Carrier of a mower's blade motor, 20,000 a year. Datum: the spindle axis and the motor's mounting plane; "ahead" is toward the nose.

- Motor, above: 52 mm across, 22 mm pilot, four M4 on a 36 mm circle. Its 8 mm shaft points down through a 22 × 7 mm lip seal to a hub with a 16 mm neck.
- Link eyes, 7.4 mm wide, 64 mm left and right, 49.4 mm ahead; 5 mm pins at heights 34.7 and 60.7 mm.
- Height cam: an upright tube of 26 mm outer radius, axis 82 mm ahead; its edge, 57 mm high, carries the part.
- Rubber cuff: 64 mm bore, heights 26 to 34 mm.
- Guard, 3 mm below: screws at radius 38.5 mm (three, one straight ahead) and 105 mm ahead, 36 mm left and right.
- Cam load: 10 N, 100 N after bumps.
- Wet below, dry inside.

Motor seat, link forks, cam follower and guard mounts must hold their places to each other, so one moulding in glass-filled polypropylene makes them all.

The motor stands on a 3 mm floor inside a round wall of 2.4 to 3 mm, whose outside is the cuff's seat. A groove for an O-ring surrounds the pilot. Below, a boss holds the lip seal and leaves 1 mm round the hub's neck, to keep cuttings off the lip.

A cross wall ahead of the motor joins the two forks. From it a finger about 8 mm thick reaches over the cam on the centre line, so the deck hangs square. At 100 N and up to 9.3 mm from the wall it sees about 18 N/mm².

The weight hangs behind the cam, pulling the upper links and pushing the lower. The pin holes are shifted 0.15 mm to suit, so the joints' play doesn't tilt the disc.

The model, in FreeCAD:

```python
"""Cup. Origin on the lawn under the mower's rear axle, nose toward -y, z up: the brief's datum lies at y = -92, z = 70."""

import math
import FreeCAD as App
import Part
from FreeCAD import Vector

SIDES = (1, -1)
SPINDLE_Y = -92
PILOT_D = 22
FACE_GLAND = [(21.6, 0), (24.4, 0), (24.3, 1.55), (21.7, 1.55)]  # for an O-ring 44 x 2, under the motor
GUARD_SCREW, GUARD_CIRCLE = (36, -197), 38.5
HUB_NOSE = (8, 43)
CUP_Z, CUP_FLOOR, CUP_R, CUP_TOP, SPINDLE_SEAL_Z = 67, 70, 32, 104, 60.6
MOTOR_PCD = 36
ARM_X = 64
ARM_L = 95
ARM_TILT = -5
PIVOT_Y, PIVOT_Z = -236, (113, 139)
DECK_PIN_Y, DECK_PIN_DROP = PIVOT_Y + ARM_L * math.cos(math.radians(ARM_TILT)), ARM_L * math.sin(math.radians(ARM_TILT))
PIN_D = 5
CHEEK_X = 6
CHEEK_T = 3.8
EYE_PLAY, CHEEK_PLAY, ARM_PULL = 0.2, 0.1, (-1, 1)
CUFF = 8
FINGER_Z, FINGER_D, FINGER_L = 131, 8, 16
MEDIUM = (2.8, 3.9, 7)


def both(half):
    """A whole outline from its +x half."""
    return [*half, *[(-p[0], *p[1:]) for p in reversed(half) if p[0]]]


def grown(corners, grow=0.0):
    """Corners (x, y) or (x, y, radius), moved outward by grow and listed counterclockwise."""
    spots = [Vector(c[0], c[1], 0) for c in corners]
    hand = math.copysign(1, sum(a.cross(b).z for a, b in zip(spots, spots[1:] + spots[:1])))
    moved = []
    for k, corner in enumerate(corners):
        come = (spots[k] - spots[k - 1]).normalize()
        go = (spots[(k + 1) % len(spots)] - spots[k]).normalize()
        turn = come.cross(go).z
        reach = hand * grow / (1 + come.dot(go))
        radius = corner[2] + grow * math.copysign(1, hand * turn) if any(corner[2:]) else 0
        if abs(turn) > 1e-9:
            moved.append((corner[0] + (come + go).y * reach, corner[1] - (come + go).x * reach, radius))
    return moved if hand > 0 else moved[::-1]


def outline(corners, z, grow=0.0):
    """A level wire through such corners."""
    corners = grown(corners, grow)
    spots = [Vector(x, y, z) for x, y, _ in corners]
    starts, arcs, ends = [], [], []
    for k, spot in enumerate(spots):
        radius = corners[k][2]
        come = (spot - spots[k - 1]).normalize()
        go = (spots[(k + 1) % len(spots)] - spot).normalize()
        half = math.atan2(abs(come.cross(go).z), come.dot(go)) / 2
        start = spot - come * (radius * math.tan(half))
        end = spot + go * (radius * math.tan(half))
        middle = spot + (go - come).normalize() * (radius / math.cos(half) - radius)
        starts.append(start)
        ends.append(end)
        arcs.append(Part.Arc(start, middle, end).toShape() if radius else None)
    edges = []
    for k in range(len(spots)):
        if arcs[k]:
            edges.append(arcs[k])
        edges.append(Part.LineSegment(ends[k], starts[(k + 1) % len(spots)]).toShape())
    return Part.Wire(edges)


def oblong(width, length, radius, at):
    """The corners of a rounded rectangle."""
    return [(at[0] + i * width / 2, at[1] + j * length / 2, radius) for i, j in ((-1, -1), (1, -1), (1, 1), (-1, 1))]


def pad(corners, root, tip, draft=1.0):
    """A solid on such corners from the level root up to the level tip; it narrows by draft on the way."""
    inset = (tip - root) * math.tan(math.radians(draft))
    return Part.makeLoft([outline(corners, root), outline(corners, tip, -inset)], True, True)


def pin(root, tip, diameter, draft=0.5):
    """A round boss from the point root to the point tip, with that diameter at the tip."""
    way = tip - root
    if not draft:
        return Part.makeCylinder(diameter / 2, way.Length, root, way)
    wide = diameter / 2 + way.Length * math.tan(math.radians(draft))
    return Part.makeCone(wide, diameter / 2, way.Length, root, way)


def pins(spots, diameter, root, tip, draft=0.5):
    """Upright round bosses from root to tip, with that diameter at the tip."""
    return [pin(Vector(x, y, root), Vector(x, y, tip), diameter, draft) for x, y in spots]


def turned(profile, at=(0, 0)):
    """Revolves a profile (radius, z) about the upright axis through at."""
    points = [Vector(at[0] + r, at[1], z) for r, z in profile]
    face = Part.Face(Part.makePolygon(points + points[:1]))
    return face.revolve(Vector(at[0], at[1], 0), Vector(0, 0, 1), 360)


def circle_of(radius, count, start=0, at=(0, 0)):
    return [(at[0] + radius * math.cos(a), at[1] + radius * math.sin(a)) for a in (math.radians(start + 360 * k / count) for k in range(count))]


def pair(*spots):
    """Each spot on both sides of the centre line."""
    return [(s * x, y) for x, y in spots for s in SIDES]


def bar(a, b, width):
    """The corners of a rib from a to b."""
    length = math.dist(a, b)
    dx, dy = (a[1] - b[1]) / length * width / 2, (b[0] - a[0]) / length * width / 2
    return [(a[0] - dx, a[1] - dy), (b[0] - dx, b[1] - dy), (b[0] + dx, b[1] + dy), (a[0] + dx, a[1] + dy)]


def guard_screws():
    return [*pair(GUARD_SCREW), *circle_of(GUARD_CIRCLE, 3, -90, (0, SPINDLE_Y))]


def cheeks(length, x, y):
    """The outlines of the fork that takes an arm's eye, about x."""
    return [oblong(CHEEK_T, length, 1, (x + s * CHEEK_X, y)) for s in SIDES]


CUP_WALL_Y = -139


def pin_spots(end, play):
    """The lower and the upper pin (y, z) at the arms' front (-1) or rear (1) end, set off by half of that play."""
    y, drop = (DECK_PIN_Y, DECK_PIN_DROP) if end > 0 else (PIVOT_Y, 0)
    return [(y + end * pull * play / 2, z + drop) for z, pull in zip(PIVOT_Z, ARM_PULL)]


hub, top = (0, SPINDLE_Y), PIVOT_Z[1] + DECK_PIN_DROP + 6.5

solids = pins([hub], 2 * GUARD_CIRCLE + 10, CUP_Z, CUP_FLOOR, 1)
solids.append(pad(both([(0, -110), (36, -110), (ARM_X + 9, -122, 4), (ARM_X + 9, -151, 4), (48, -151, 5), (43, -203, 6), (29, -203, 6), (28, -143, 12), (0, -143)]), CUP_Z, CUP_FLOOR))
solids.append(turned([(0, CUP_FLOOR), (CUP_R + 0.3, CUP_FLOOR), (CUP_R, CUP_TOP - 1.5), (CUP_R - 0.8, CUP_TOP), (0, CUP_TOP)], hub))
solids += pins([hub], 26.6, CUP_Z, SPINDLE_SEAL_Z - 1.5, 1)
# the wall's inner bends are all but sharp at the floor and widen upward with the draft
solids.append(pad(both([(0, CUP_WALL_Y - 1.9), (45.5, CUP_WALL_Y - 1.9), (ARM_X - CHEEK_X, DECK_PIN_Y + 9.5), (ARM_X - CHEEK_X, DECK_PIN_Y + 13.3), (55.7, DECK_PIN_Y + 13.3), (44.4, CUP_WALL_Y + 1.9, 0.01),
                        (0, CUP_WALL_Y + 1.9)]), CUP_FLOOR, top, 0.5))
for s in SIDES:
    solids += [pad(cheek, CUP_FLOOR, top, 0.5) for cheek in cheeks(22, s * ARM_X, DECK_PIN_Y + 3)]
    solids.append(pad(oblong(2 * CHEEK_X, 3.6, 0, (s * ARM_X, DECK_PIN_Y + 11.5)), CUP_FLOOR, top - 12, 0.5))
    solids.append(pad(bar((s * 18, SPINDLE_Y - 24), (s * 26, CUP_WALL_Y), 2.4), CUP_FLOOR, CUP_TOP - CUFF - 2, 0.5))
    solids.append(pad(bar((s * 28, SPINDLE_Y - 12), (s * (ARM_X - CHEEK_X), DECK_PIN_Y + 12), 2.4), CUP_FLOOR, CUP_TOP - CUFF - 2, 0.5))
    solids.append(pad(bar((s * GUARD_SCREW[0], CUP_WALL_Y), (s * GUARD_SCREW[0], GUARD_SCREW[1]), 3), CUP_FLOOR, CUP_Z + 8, 0.5))
# the finger, which lies on the cam: on the centre line, so that the deck hangs square
finger_tip = Vector(0, CUP_WALL_Y - FINGER_L, FINGER_Z)
solids.append(pin(Vector(0, CUP_WALL_Y, FINGER_Z), finger_tip, FINGER_D - 0.1))
holes = [pin(finger_tip, Vector(0, CUP_WALL_Y - 1, FINGER_Z), 3)]
solids += pins(guard_screws(), MEDIUM[2], CUP_FLOOR, CUP_Z + 8)
holes += pins([hub], 2 * CUP_R - 5.4, CUP_TOP, CUP_FLOOR)
holes.append(turned([(r, CUP_FLOOR - z) for r, z in FACE_GLAND], hub))
# the motor's pilot, the seat of a shaft seal 8 x 22 x 7, and the gap round the hub's neck
holes.append(turned([(0, CUP_FLOOR), (PILOT_D / 2 + 0.6, CUP_FLOOR), (PILOT_D / 2 + 0.11, CUP_FLOOR - 0.5), (PILOT_D / 2 + 0.11, CUP_FLOOR - 2.1), (10.98, CUP_FLOOR - 2.6), (10.98, SPINDLE_SEAL_Z), (0, SPINDLE_SEAL_Z)],
                    hub))
holes += pins([hub], 2 * HUB_NOSE[0] + 2, SPINDLE_SEAL_Z, SPINDLE_SEAL_Z - 1.5, 0)
holes += pins(circle_of(MOTOR_PCD / 2, 4, 45, hub), 4.5, CUP_FLOOR, CUP_Z, 0)
holes += pins(guard_screws(), MEDIUM[0], CUP_Z, CUP_Z + 8, 0)
for s in SIDES:
    holes += [pin(Vector(s * (ARM_X + 10), y, z), Vector(s * (ARM_X - 10), y, z), PIN_D + CHEEK_PLAY, 0) for y, z in pin_spots(1, EYE_PLAY + CHEEK_PLAY)]

cup = solids[0].multiFuse(solids[1:]).removeSplitter()
for hole in holes:
    cup = cup.cut(hole)

result = cup.removeSplitter()
Part.show(result)
```
